Close the left side of a robot's wrist against rain. Coordinates are forward and up from the wrist's axis, in mm.

The open cheek's outline has its corners at (−195, 85), (−195, −12), (−70, −12), (−34, −57), (25, −57), (57, −29) and (57, 85), the four from (−70, −12) to (57, −29) well rounded. M3 threads: (−191, 18), (−130, 81.7), (−55, 81.7), (38, 80), (50, −21), (−14, −52), (−120, −9).

A round nut, 48 across, turns on the axis. It starts 2.5 inside the cheek's face and stands 17.5 out, and must stay within reach. Seal it with a 48 × 62 × 7 shaft seal.

Outside, a terminal box needs M4 threads at (−177, 58) and (−154, 10). Its wires enter near (−173, 36) and (−173, 18).

There is no load beyond knocks. One per robot, 12 a year.

The seal is 7 mm wide, but a cover against rain and knocks needs only 4 mm. I mill the part from aluminium 6061-T6 plate and leave a boss, 78 mm across and 9 mm thick in all, round the axis.

The seal's 62 mm seat is bored from the inside, 7 mm deep. The last 2 mm form a lip with a 50 mm hole. It keeps the seal in and clears the nut by 1 mm. The nut still stands 8.5 mm proud of the boss, so it can be gripped from outside.

The plate follows the cheek's outline, with seven 3.4 mm holes for its M3 screws. Its flat joint has no gasket, so the plate is bedded on the cheek in sealant, and the terminal box on the plate. The box's M4 threads go right through, so threadlocker seals its screws. Two M4 threads take the terminal box; 4 mm of metal is enough for so light a part. Behind it, one slot, 19 mm wide and 37 mm long, passes the wires at both places, so they need no separate holes. A recess 1.5 mm deep lies in the outer face.

Tumbling breaks the edges, and paint follows, with the seal's seat and the M4 threads masked.

CAD program (CadQuery, mm):

```python
"""Left wrist cover. z = 0 lies on the cheek's face, and -z points outward."""

import cadquery as cq

CLEAR = {3: 3.4, 4: 4.5, 5: 5.5, 6: 6.6, 8: 9, 10: 11}
WRIST_BACK = -195
WRIST_TOP = 85
WRIST_LOW = -12
WRIST_R = 57
WRIST_COVER_T = 4
WRIST_COVER_SCREWS = [(-191, 18), (-130, 81.7), (-55, 81.7), (38, 80), (50, -21), (-14, -52), (-120, -9)]
POD_SCREWS = [(-177, 58), (-154, 10)]
POD_POSTS = [(-173, 36), (-173, 18)]


def outline(points, z0, z1):
    """A prism over a polygon of (x, y, corner radius)."""
    body = cq.Workplane("XY", origin=(0, 0, z0)).polyline([p[:2] for p in points]).close().extrude(z1 - z0)
    for x, y, radius in points:
        body = body.edges(cq.selectors.NearestToPointSelector((x, y, (z0 + z1) / 2))).fillet(radius)
    return body


# The left side keeps its top front corner.
plate = outline(
    [
        (WRIST_BACK, WRIST_TOP, 3),
        (WRIST_BACK, WRIST_LOW, 3),
        (-70, WRIST_LOW, 20),
        (-34, -WRIST_R, 40),
        (25, -WRIST_R, 44),
        (WRIST_R, -29, 44),
        (WRIST_R, WRIST_TOP, 3),
    ],
    0,
    -WRIST_COVER_T,
)
boss = cq.Workplane("XY").circle(78 / 2).extrude(-9).faces("<Z").edges().chamfer(2)
recess = outline(
    [(-140, 66, 4), (-48, 66, 4), (-48, 34, 4), (-76, 34, 4), (-100, 6, 4), (-140, 6, 4)],
    1.5 - WRIST_COVER_T,
    -WRIST_COVER_T,
)

(post_x, post_top), (_, post_low) = POD_POSTS
post_slot = (
    cq.Workplane("XY")
    .center(post_x + 1, (post_top + post_low) / 2 + 1)
    .slot2D(post_top - post_low + 19, 19, 90)
    .extrude(-WRIST_COVER_T)
)

result = (
    cq.Workplane("XY")
    .add(plate.val())
    .union(boss)
    .pushPoints(WRIST_COVER_SCREWS)
    .hole(CLEAR[3])
    .pushPoints(POD_SCREWS)
    .hole(4)
    .pushPoints([(0, 0)])
    .cboreHole(50, 62, 7)
    .cut(post_slot)
    .cut(recess)
)
```
